Air leaving a small suction fan, about 2.2 litres a second less what two ports in the fan's wall blow on two other motors, has to be led along the fan's own motor to cool it, as the motor sheds some 8 W. From the top face of the motor's seat, a flange of 40 mm radius, the motor stands 42 mm high and 35.8 mm across on the fan's axis; a sleeve of 19.6 mm radius surrounds its lowest 14.5 mm, held by vanes that slope down to the flange. Four 2.9 mm screws at 44.5 mm radius, 90 degrees apart, pass through the seat, and above 14 mm a circuit board and a water tank come within 50 mm of the axis on opposite sides. Yearly need: 50,000.

Left to itself, the air would spread sideways into the case and miss the motor. A bell-shaped wall stops that: it starts at 39.8 mm radius, clears the sloping vanes, and narrows to a collar of 26 mm that ends 30.5 mm above the seat. Inside the collar, π x (24.6² - 17.9²) = 890 mm² remain round the motor, so the air passes at 2.5 m/s at most, with little loss.

The collar also stays well clear of board and tank. Eight notches, 6 mm wide and 7 mm deep, open its top edge to the sides.

The part is moulded in PC-ABS, which stands the motor's warmth better than plain ABS, with a 1.4 mm wall and 3 mm radii where the air turns. Its 1.5 mm flange has four ears on the seat's screws, so the same screws clamp both pieces.

The model, in CadQuery:

```python
"""Outlet shroud. Leads the fan's air up along the motor, and out through its notched collar.

z runs up the fan's axis; the top face of the motor's seat lies at z = 41.5.
"""

import cadquery as cq

CLEAR_D = 3.2
FAN_Z = 41.8
FAN_WALL_R = 39.8
FAN_WALL_Z = 40
FAN_SCREW_R = 44.5
FAN_SCREW_ANGLE = 65
EAR_T = 1.5
SLEEVE_Z, COLLAR_R, COLLAR_Z, SHROUD_WALL = 56, 26, 72, 1.4


def fan_flange(bore):
    """Rim with the four ears that seat and shroud share."""
    plane = cq.Workplane("XY", origin=(0, 0, FAN_WALL_Z + EAR_T))
    ears = plane.polarArray(FAN_SCREW_R - 3, FAN_SCREW_ANGLE, 360, 4).slot2D(6 + 7.6, 7.6).extrude(EAR_T)
    holes = plane.polarArray(FAN_SCREW_R, FAN_SCREW_ANGLE, 360, 4).circle(CLEAR_D / 2).extrude(EAR_T)
    return (
        plane.circle(FAN_WALL_R + 0.4).extrude(EAR_T)
        .union(ears)
        .cut(plane.circle(bore).extrude(EAR_T))
        .cut(holes)
    )


def shroud_body(inset):
    """The shroud's outside, or with an inset the room in it."""
    low, knee, neck = FAN_WALL_Z + EAR_T, FAN_Z + 6 - 0.5 * inset, SLEEVE_Z - 0.5 * inset
    half = (
        cq.Sketch()
        .polygon([
            (0, low),
            (FAN_WALL_R - inset, low),
            (FAN_WALL_R - inset - 0.2, knee),
            (COLLAR_R - inset + 0.3, neck),
            (COLLAR_R - inset, COLLAR_Z),
            (0, COLLAR_Z),
            (0, low),
        ])
        .vertices("not (<Y or >Y)")
        .fillet(3)
    )
    return cq.Workplane("XZ").placeSketch(half).revolve(360, (0, 0, 0), (0, 1, 0))


# drafted notches, 8 x 6 at their floor
notches = (
    cq.Workplane("XY", origin=(0, 0, COLLAR_Z - 7))
    .polarArray(COLLAR_R, 0, 360, 8)
    .rect(8, 6)
    .extrude(7, taper=-3)
)

shroud = (
    shroud_body(0)
    .union(fan_flange(FAN_WALL_R - 1))
    .cut(shroud_body(SHROUD_WALL))
    .cut(notches)
)

result = shroud
```
